At both ends of a 380 V three-phase motor's stator the coils form a ring of six groups, and wherever two groups meet this part must keep their phases apart. The ring reaches from 6 to 38 mm beyond the core and from 53 to 78 mm in radius, its outer end is rounded by 8 mm, and each boundary between groups spirals from the inside to the outside over about 80° round the shaft. The coils are laced tight and soaked in varnish afterwards, run at an estimated 130 °C with cut-outs at 150 °C, and need twelve parts per motor, 36,000 a year.

Between two phases the voltage peaks at 380 × 1.41 = 540 V. Across 0.25 mm of aramid paper that is 2.1 kV/mm, well below what such paper stands, and it also bears the 150 °C of the cut-outs. Thin paper adds little bulk to the coil ends.

The sheet is a rectangle of about 102 × 34 mm with one corner cut off, which a steel-rule die cuts quickly at 36,000 a year. It is curved over a form to a single arc of about 63 mm radius. This arc runs from a radius of 51 mm to 80 mm while it goes 85° round the shaft, so it follows the boundary without being forced. Over 80° it would run almost 1 mm into the corner of a thermal cut-out that is bedded in the ring's outside; over 85° it passes 0.4 mm under it.

It lies from 6 to 40 mm beyond the core. So it begins level with the ring towards the core, and stands 2 mm out of it at the inside, the outside and the outer end. The lacing folds these edges down where it crosses them.

A smaller sheet, from 56 to 75 mm in radius and from 7 to 36 mm beyond the core, would stay inside the ring's rounding and keep its edges out of the lacing's way. But it would stop 3 mm short of the ring's inside and outside, 2 mm short of its outer end and 1 mm short towards the core, and there wires of two phases could touch with only their enamel between them.

The front bearing's cap, of 53 mm radius, comes to 38 mm from the core. A square corner at the sheet's inside would run 2 mm into it, so 20 × 7 mm is cut off there. The sloping edge clears the cap by over 1.5 mm and still stands over 1 mm out of the ring's rounding.

Turned over end for end, the same shape fits the other end of the stator.

The model, in OpenSCAD:

```openscad
// Phase separator. Its origin lies in the middle of the core's end.

$fn = 360;

LINER = 0.25;
SEPARATOR_R = [51, 80];  // past the coils on both sides
SEPARATOR_Z = [6, 40];
SEPARATOR_SPAN = 85;
CORNER_CUT = [20, 7];  // length and height, off the inner corner beside the bearing cap

// (x, y) of a place about the shaft, which runs along z.
function polar(radius, angle) = [-radius * cos(angle), radius * sin(angle)];

// The centre of the circle through three points.
function arc_center(p, q, r) =
    let (b = q - p, c = r - p)
    p + [c[1] * (b * b) - b[1] * (c * c), b[0] * (c * c) - c[0] * (b * b)] / (2 * cross(b, c));

// The hollow side of a phase separator, which runs through the coil ends from their inside to their outside.
separator_arc = [
    for (k = [0 : 2])
        polar(SEPARATOR_R[0] + (SEPARATOR_R[1] - SEPARATOR_R[0]) * k / 2, SEPARATOR_SPAN * k / 2)
];

end = SEPARATOR_Z[1];

root = separator_arc[0];
tip = separator_arc[2];
center = arc_center(root, separator_arc[1], tip);
arc_radius = norm(root - center);
arc_angle = 2 * asin(norm(tip - root) / (2 * arc_radius));

// What is cut off the inner corner: a wedge along x, whose slope runs on past the sheet's edges.
module corner_cut() {
    long = CORNER_CUT[0];
    high = CORNER_CUT[1];
    rotate([90, 0, 90])
        linear_extrude(height = 4 * SEPARATOR_R[1], center = true)
            polygon([[-long, end - 2 * high], [2 * long, end + high], [-long, end + high]]);
}

module sheet() {
    difference() {
        translate(center)
            rotate(atan2(tip[1] - center[1], tip[0] - center[0]))
                rotate_extrude(angle = arc_angle)
                    translate([arc_radius, SEPARATOR_Z[0]])
                        square([LINER, end - SEPARATOR_Z[0]]);
        corner_cut();
    }
}

sheet();
```
